This is the centre section of a small robot servo, between two covers. It carries motor, gears and circuit board. 50,000 a year, indoors.

Datum: output axis (x = y = 0) and the servo's rear face (z = 0); mm.

- Covers meet it at z 4.5 and 23.5: outline 45 x 24, corners R3.5, one end at x 9.8. Their tongues are 0.5 thick and 0.6 high.
- M2 case screws at x -32.4 and 7.0, y ±9.2; 3 mm nuts above them end at z 20.4 and need backing. Two more 3 mm nuts in the front cover, at x -3.7, y ±9.2, reach down to z 22.4 and need room.
- Motor 17 x 16 at (-25, 0), front face z 18.7, centring boss 5 x 1.1.
- Gear pins: 1.2 mm at (-19.08, 3.83) and (-17.26, -3.47), from z 19.8; 1.5 mm at (-9.89, -0.35), from z 12. Their gears' bores start at z 21.4, 22 and 14.1; the first gear's wheel hangs down to 20.3 round a 3.4 mm recess.
- Bearing 6 x 10 x 2.5 from z 14.1, held by its bore; a 4 mm stem passes through.
- Board at z 9 to 10, screws at (-10.3, ±7.3); sensor, a potentiometer, up to z 12.1; tails of the board's two sockets up to z 12.4.
- Stall loads: bearing 140 N, large pin 130 N.

One piece has to place every axis, so that gear centres depend mainly on a single mould. I mould it in PA6-GF30, stiff enough for the pins, parted at the rear seam with 0.5° draft.

A deck divides it. Over the motor it is 1.3 mm thick, at z 20. Beyond x -13.4 it drops to a 1.2 mm floor at z 13.8, because the large gear starts at 14.1; the sensor still clears it by 0.5 mm, the sockets' tails by 0.2 mm.

The bearing sits on a hollow spigot, 6.01 mm outside and 4.4 inside. At stall it bends with 140 x 1.25 / 15 = 12 MPa. A 7.2 mm shoulder touches only the inner ring.

Pins press into blind bores 0.01 mm under size. Small posts lengthen the seats above the deck, since the motor lies right behind it. A 5.02 mm hole centres the motor, and a 7 mm deep cradle with 0.05 mm a side for glue holds its can. Screwed bosses carry the board.

The model, in CadQuery:

```python
"""Middle case."""

import math
import cadquery as cq


def polar(length, direction):
    return cq.Vector(length * math.cos(math.radians(direction)), length * math.sin(math.radians(direction)), 0)


LENGTH = 45
WIDTH = 24
CORNER = 3.5
NEAR_END = 9.8
FAR_END = NEAR_END - LENGTH
CASE_MID = NEAR_END - LENGTH / 2
REAR_SEAM, FRONT_SEAM = 4.5, 23.5
WALL, PLATE, RIB = 1.4, 1.3, 1.0
DRAFT = 0.5
FRONT_WALL = 1.6  # to the gear chamber, from the widest outline
LIP_WIDTH, LIP_HEIGHT, LIP_PLAY = 0.5, 0.6, 0.1
LEAD_IN = 0.3
INSIDE_R = 0.4
HOLE_INSET = 2.8
HOLE_Y = WIDTH / 2 - HOLE_INSET
CORNER_HOLES = [(x, s * HOLE_Y) for x in (FAR_END + HOLE_INSET, NEAR_END - HOLE_INSET) for s in (-1, 1)]
NUT_Z = 26.4  # top of the six nuts in the front cover
CORNER_NUT = (2, 3, 6)  # thread, outside, length; a case screw enters from behind and draws its end onto a seat in the middle case
SIDE_NUT = (2, 3, 4)
COLUMN_R, SCREW_WAY_D = 2.6, 2.3
STAGES = [(0.3, 8, 39, 0.4, 1.25, 20, 0.16), (0.35, 8, 35, 0.4, 1.25, 20, 0.16), (0.4, 8, 32, 0.3, 1.22, 25, 0.2), (0.6, 8, 25, 0.3, 1.2, 25, 0.15)]
CENTRES = [module * (pinion + wheel) / 2 for module, pinion, wheel, *_ in STAGES]
THIRD_BEARING, SECOND_BEARING = 182, 203  # directions from the output to the third pin, and on to the second
OUTPUT_AT, MOTOR_AT = cq.Vector(0, 0, 0), cq.Vector(-25, 0, 0)
THIRD_AT = OUTPUT_AT + polar(CENTRES[3], THIRD_BEARING)
SECOND_AT = THIRD_AT + polar(CENTRES[2], SECOND_BEARING)
SPAN = MOTOR_AT - SECOND_AT
FOLD = math.degrees(math.acos((CENTRES[1] ** 2 + SPAN.Length ** 2 - CENTRES[0] ** 2) / (2 * CENTRES[1] * SPAN.Length)))
FIRST_AT = SECOND_AT + polar(CENTRES[1], math.degrees(math.atan2(SPAN.y, SPAN.x)) - FOLD)
FLOAT = 0.1
END_FLOAT = 0.15
FIRST_Z = 20.3
FIRST_FACE = 1.1
THIRD_Z = 14.1
SECOND_Z = 22
OUTPUT_Z = 14.1
SMALL_PIN, SMALL_PIN_Z = (1.2, 10), 19.8
LARGE_PIN = (1.5, 16)
LARGE_PIN_Z = 12
PIN_PRESS = 0.01
PIN_BOSS_D = 3.4
FIRST_POST_D = 2.8
SECOND_PAD_D = 2.2
DECK, WELL, WELL_FLOOR, WELL_X = 20, 13.8, 1.2, -13.4
CRADLE_DEPTH, CRADLE_HALF_WIDTH = 7, 6.5
BOARD_RIB_X, BOARD_RIB_REACH = 2.4, 9.2
BEARING_BORE = 6
BEARING_WIDTH = 2.5
INNER_RING_D = 7.2
BEARING_PRESS = 0.01
SPIGOT_BORE = 4.4
MOTOR_D = 17
MOTOR_BOSS = (5, 1.1)
MOTOR_PLAY, PILOT_PLAY = 0.1, 0.02  # for the glue in the cradle, and round the boss that centres the pinion
MOTOR_FACE = DECK - PLATE
BOARD_Z = 9
BOARD_T = 1
BOARD_SCREW_AT = (-10.3, 7.3)
BOARD_BOSS_D, BOARD_BOSS_TOP, BOARD_PILOT_D = 4, 16.7, 1.7
BOARD_SCREWS = [(BOARD_SCREW_AT[0], s * BOARD_SCREW_AT[1]) for s in (-1, 1)]
BEYOND = 10  # how far a cut runs out of the piece


def level(z):
    return cq.Workplane("XY", origin=(0, 0, z))


def outline(inset=0.0):
    """The case seen along the output axis."""
    return (
        cq.Sketch()
        .push([(CASE_MID, 0)])
        .rect(LENGTH - 2 * inset, WIDTH - 2 * inset)
        .reset()
        .vertices()
        .fillet(CORNER - inset)
        .reset()
    )


def corners(reach, radius):
    """Four patches that stand in from the case's corners, past the screw holes by reach."""
    return (
        cq.Sketch()
        .push([(x + math.copysign(BEYOND / 2 - reach, x), y + math.copysign(BEYOND / 2 - reach, y)) for x, y in CORNER_HOLES])
        .rect(BEYOND, BEYOND)
        .reset()
        .vertices()
        .fillet(radius)
        .reset()
    )


def lip(wall, more, start, height):
    """The tongue on a cover's rim, which stops short of the corner columns."""
    return (
        level(start).placeSketch(outline(wall - LIP_WIDTH - more)).extrude(height)
        .cut(level(start).placeSketch(outline(wall + 4 * more)).extrude(height))
        .cut(level(start).placeSketch(corners(COLUMN_R + 1 - more, 0.5)).extrude(height))
    )


def board_ribs(outer, start, end):
    """A rib on each side wall, beside the potentiometer."""
    return (
        level(start)
        .pushPoints([(BOARD_RIB_X, s * (BOARD_RIB_REACH + outer) / 2) for s in (-1, 1)])
        .rect(RIB, outer - BOARD_RIB_REACH)
        .extrude(end - start, taper=DRAFT)
    )


def boss(places, d, start, end, draft=0.0):
    """Round bosses along Z, d across at start, that narrow by draft on their way to end."""
    return level(start).pushPoints(places).circle(d / 2).extrude(end - start, taper=draft)


def bore(places, d, mouth, end, draft=0.0, lead_in=0.0):
    """Cored holes along Z, with a chamfer at the mouth."""
    core = boss(places, d, mouth, end, draft)
    if lead_in:
        core = core.union(boss(places, d + 2 * lead_in, mouth, mouth + math.copysign(1.5 * lead_in, end - mouth), 45))
    return core


well_under, cradle_r = WELL - WELL_FLOOR, (MOTOR_D + MOTOR_PLAY) / 2
first_seat, second_seat, third_seat = (z - END_FLOAT for z in (FIRST_Z + FIRST_FACE, SECOND_Z, THIRD_Z))

# The motor's cradle: a curved wall and a rib at each side
cradle_end = MOTOR_FACE - CRADLE_DEPTH
cradle = (
    boss([MOTOR_AT], 2 * (cradle_r + RIB), MOTOR_FACE, cradle_end, DRAFT)
    .intersect(
        level(MOTOR_FACE)
        .center(MOTOR_AT.x + MOTOR_D / 2, 0)
        .rect(MOTOR_D, 2 * CRADLE_HALF_WIDTH)
        .extrude(-CRADLE_DEPTH, taper=DRAFT)
    )
    .union(level(MOTOR_FACE).center(MOTOR_AT.x, 0).rect(RIB + FLOAT, WIDTH).extrude(-CRADLE_DEPTH, taper=DRAFT))
    .cut(boss([MOTOR_AT], 2 * cradle_r, MOTOR_FACE, cradle_end, -DRAFT))
)

# behind the deck: motor and board
bay = (
    level(REAR_SEAM)
    .placeSketch(outline(WALL))
    .extrude(MOTOR_FACE - REAR_SEAM, taper=DRAFT)
    .faces(">Z")
    .edges()
    .fillet(INSIDE_R)
    .cut(
        cq.Workplane("XY", origin=(WELL_X - RIB, 0, well_under))
        .box(LENGTH, WIDTH, BEYOND, centered=(False, True, False))
    )
    .cut(level(MOTOR_FACE).placeSketch(corners(COLUMN_R, COLUMN_R)).extrude(REAR_SEAM - MOTOR_FACE, taper=DRAFT))
    .cut(board_ribs(WIDTH / 2, well_under, BOARD_Z + BOARD_T))
    .cut(cradle)
)

# before the deck: the gears, the last pair in a well
chamber = (
    level(FRONT_SEAM)
    .placeSketch(outline(FRONT_WALL))
    .extrude(WELL - FRONT_SEAM, taper=DRAFT)
    .faces("<Z")
    .edges()
    .fillet(INSIDE_R)
    .cut(
        cq.Workplane("XY", origin=(WELL_X - LENGTH, 0, DECK - BEYOND))
        .box(LENGTH, WIDTH, BEYOND, centered=(False, True, False))
    )
    .cut(level(FRONT_SEAM).placeSketch(corners(COLUMN_R, COLUMN_R)).extrude(WELL - FRONT_SEAM, taper=-DRAFT))
)

case = (
    level(REAR_SEAM)
    .placeSketch(outline())
    .extrude(FRONT_SEAM - REAR_SEAM, taper=DRAFT)
    .cut(bay)
    .cut(chamber)
)

# Rebates, ways for the case screws, and the seats on which the corner nuts bear
case = (
    case
    .cut(lip(WALL, LIP_PLAY, REAR_SEAM, LIP_HEIGHT + FLOAT))
    .cut(lip(FRONT_WALL, LIP_PLAY, FRONT_SEAM, NUT_Z - SIDE_NUT[2] - FLOAT - FRONT_SEAM))  # clears the side nuts too
    .cut(bore(CORNER_HOLES, SCREW_WAY_D + 0.2, REAR_SEAM, FRONT_SEAM, DRAFT))
    .cut(bore(CORNER_HOLES, CORNER_NUT[1] + 0.4, FRONT_SEAM, NUT_Z - CORNER_NUT[2]))
)

# Pilot of the motor, and the hollow spigot of the inner bearing with a shoulder for its inner ring
spigot = (
    boss([OUTPUT_AT], BEARING_BORE + BEARING_PRESS, OUTPUT_Z, OUTPUT_Z + BEARING_WIDTH)
    .faces(">Z")
    .edges()
    .chamfer(0.2)
)
case = (
    case
    .cut(bore([MOTOR_AT], MOTOR_BOSS[0] + PILOT_PLAY, MOTOR_FACE, DECK, lead_in=LEAD_IN))
    .union(boss([OUTPUT_AT], INNER_RING_D, WELL, OUTPUT_Z))
    .union(spigot)
    .cut(bore([OUTPUT_AT], SPIGOT_BORE, OUTPUT_Z + BEARING_WIDTH, well_under, DRAFT))
)

# Bosses to which the board is screwed, on both sides of the sockets
case = (
    case
    .union(boss(BOARD_SCREWS, BOARD_BOSS_D, well_under, BOARD_Z + BOARD_T, DRAFT))
    .union(boss(BOARD_SCREWS, BOARD_BOSS_D, WELL, BOARD_BOSS_TOP, DRAFT))
    .cut(bore(BOARD_SCREWS, BOARD_PILOT_D, BOARD_Z + BOARD_T, BOARD_BOSS_TOP - RIB, DRAFT, 0.2))
)

# Lower seats of the gear pins; the second gear's post has a flat toward the first wheel
flat = (
    cq.Workplane(cq.Plane(origin=SECOND_AT + cq.Vector(0, 0, DECK), xDir=FIRST_AT - SECOND_AT, normal=(0, 0, 1)))
    .center(SECOND_PAD_D / 2 + FLOAT / 2, 0)
    .box(RIB, PIN_BOSS_D, second_seat - DECK, centered=(False, True, False))
)
case = (
    case
    .union(boss([FIRST_AT], FIRST_POST_D, DECK, first_seat))
    .union(boss([SECOND_AT], PIN_BOSS_D, DECK, FIRST_Z + FIRST_FACE).cut(flat))
    .union(boss([SECOND_AT], SECOND_PAD_D, DECK, second_seat))
    .union(boss([THIRD_AT], PIN_BOSS_D, third_seat, LARGE_PIN_Z - RIB))
    .cut(bore([FIRST_AT], SMALL_PIN[0] - PIN_PRESS, first_seat, SMALL_PIN_Z, lead_in=0.15))
    .cut(bore([SECOND_AT], SMALL_PIN[0] - PIN_PRESS, second_seat, SMALL_PIN_Z, lead_in=0.15))
    .cut(bore([THIRD_AT], LARGE_PIN[0] - PIN_PRESS, third_seat, LARGE_PIN_Z, lead_in=0.15))
)

result = case
```
